- This part guides the piston of an adjustable pressure switch, stops its stroke and carries the switch. 20,000 a year; -10 to 75 °C, greased.
- Sizes in mm, heights from the guide bush's shoulder, 18.5 across. Centre its 14.98 register, 0.8 high, and clamp it with 3,000 N (12 N m).
- M20 x 1 female threads: body, 1.5 to 9.1; housing, fitted from above, 9.9 to 15.1.
- Piston rim, 14.96 across, and spring seat, 10 across, both stop at 16.45; 159 N at 100 bar.
- Axial M3 setting screw, 87 N; its 5 mm head stops at 19.7.
- Switch carrier's foot at 20.1. At radius 6.4, anticlockwise from above: 2 mm push rod, sliding, at 103°; pegs 2.9 x 2 long at 17° and 163°; M2 screws, 3.2 deep at most, at -15°, 195° and 255°.
- The 255° screw holds the earth tag, which must connect to the body.

The stop at 16.45 mm fixes both the stroke and the lowest setting, so it must be true to the face on the bush. I turn rim, thread, 15 mm H7 bore and roof in one chucking, from free-cutting brass, which also carries the earth current.

One M20 x 1 thread, 16.2 mm long, serves body and housing. Above it the outside drops to 18.6 mm, so the housing's thread passes over. The rim bears on the bush from 15.6 to 18.5 mm across: 3,000 N / 78 mm² = 39 MPa.

The roof is 3.65 mm thick. Its M2 holes are tapped through, yet the screws end at least 0.45 mm short of the piston's stop. The peg holes are 2.2 mm deep, so the carrier sits flat. The rod slides in a 2.1 mm hole, and the screw's head lands in a recess 0.4 mm deep. The spanner flats, 17 mm apart and 3.5 mm high, lie beside the roof, so the spanner doesn't press on the thin wall round the bore.

The part in CadQuery (millimetres):

```python
"""Spring cage."""

from math import cos, radians, sin
import cadquery as cq

BREAK = 0.3  # broken edges
LEAD = 0.6  # chamfer at the start of a 1 mm thread
STUD_L = 12
HEX_H = 14.5
HEX_TOP = STUD_L + HEX_H
POCKET_Z = 14.8
POCKET_H = 1.2
BUSH_H = 2.2
BUSH_RIM = 1.4
CAGE_BORE = 15
FLOOR_T = 1
SPRING_FREE = 13.9
PRELOAD = 0.05
CAP_T = 0.8
CAGE_THREAD = 20
CAGE_THREAD_L = 16.2
CAGE_D, CAGE_H = 18.6, 20.1
CAGE_AF, FLAT_H, FLAT_ANGLE = 17, 3.5, 45
HOLE_CIRCLE, TAP_D, DOWEL_HOLE, DOWEL_DEPTH = 12.8, 2, 3, 2.2  # M2
CARRIER_SCREWS, DOWELS, EARTH_SCREW = (-15, 195), (17, 163), 255  # degrees round the hole circle
SCREW_D = 3
SCREW_SINK = 3.6
SCREW_HEAD_H = 2.3
ADJUST, SETTING = 6.2, 3  # the seat's travel from the roof: all of it, 54 bar; as delivered, 28 bar
IDLE = 0.4  # the screw backs this far off the seat, so the roof alone fixes the lowest setting
ROD_HOLE = 2.1
ROD_ANGLE = 103
SLEEVE_BORE = 5.4
HOUSING_SHOWN = 16.5
NUT_H = 10.5
BOSS_H = 7.5
BUSH_Z = POCKET_Z + POCKET_H
CAGE_Z = BUSH_Z + BUSH_RIM
SPRING_Z = BUSH_Z + BUSH_H + FLOOR_T
SPRING_FITTED = SPRING_FREE - PRELOAD - SETTING
CAP_Z = SPRING_Z + SPRING_FITTED
ROOF_Z = CAP_Z + CAP_T + SETTING
NUT_Z = HEX_TOP + HOUSING_SHOWN
BASE_Z = NUT_Z + NUT_H
SCREW_Z = BASE_Z - BOSS_H - SCREW_HEAD_H - IDLE - SETTING
SCREW_STOP = SCREW_Z + SETTING - ADJUST


def section(*points):
    """Half section of a round piece, from (diameter, height) points."""
    return cq.Workplane("XZ").polyline([(d / 2, z) for d, z in points]).close()


def on_circle(angle):
    """A place on the cage's hole circle."""
    return HOLE_CIRCLE / 2 * cos(radians(angle)), HOLE_CIRCLE / 2 * sin(radians(angle))


CAGE_OUTSIDE = [
    (CAGE_THREAD - 2 * LEAD, 0), (CAGE_THREAD, LEAD), (CAGE_THREAD, CAGE_THREAD_L - (CAGE_THREAD - CAGE_D) / 2),
    (CAGE_D, CAGE_THREAD_L), (CAGE_D, CAGE_H - BREAK), (CAGE_D - 2 * BREAK, CAGE_H)]

CAGE_INSIDE = [
    (CAGE_BORE + 2 * BREAK, 0), (CAGE_BORE, BREAK),
    (CAGE_BORE, ROOF_Z - CAGE_Z), (SCREW_D, ROOF_Z - CAGE_Z),  # its roof takes the overpressure
    (SCREW_D, SCREW_STOP - CAGE_Z - (SCREW_SINK - SCREW_D) / 2), (SCREW_SINK, SCREW_STOP - CAGE_Z),
    (SLEEVE_BORE, SCREW_STOP - CAGE_Z), (SLEEVE_BORE, CAGE_H)]

cage = (
    section(*CAGE_INSIDE, *reversed(CAGE_OUTSIDE))
    .revolve(360, (0, 0, 0), (0, 1, 0))
    .faces(">Z").workplane()
    .pushPoints([on_circle(ROD_ANGLE)])
    .hole(ROD_HOLE)
    .pushPoints([on_circle(angle) for angle in (*CARRIER_SCREWS, EARTH_SCREW)])
    .hole(TAP_D)
    .pushPoints([on_circle(angle) for angle in DOWELS])
    .hole(DOWEL_HOLE, DOWEL_DEPTH)
)

# spanner flats
flats = (
    cq.Workplane("XY", origin=(0, 0, CAGE_H))
    .polarArray((CAGE_AF + FLAT_H) / 2, FLAT_ANGLE, 360, 2)
    .rect(FLAT_H, CAGE_D)
    .extrude(-FLAT_H)
)

result = cage.cut(flats)
```
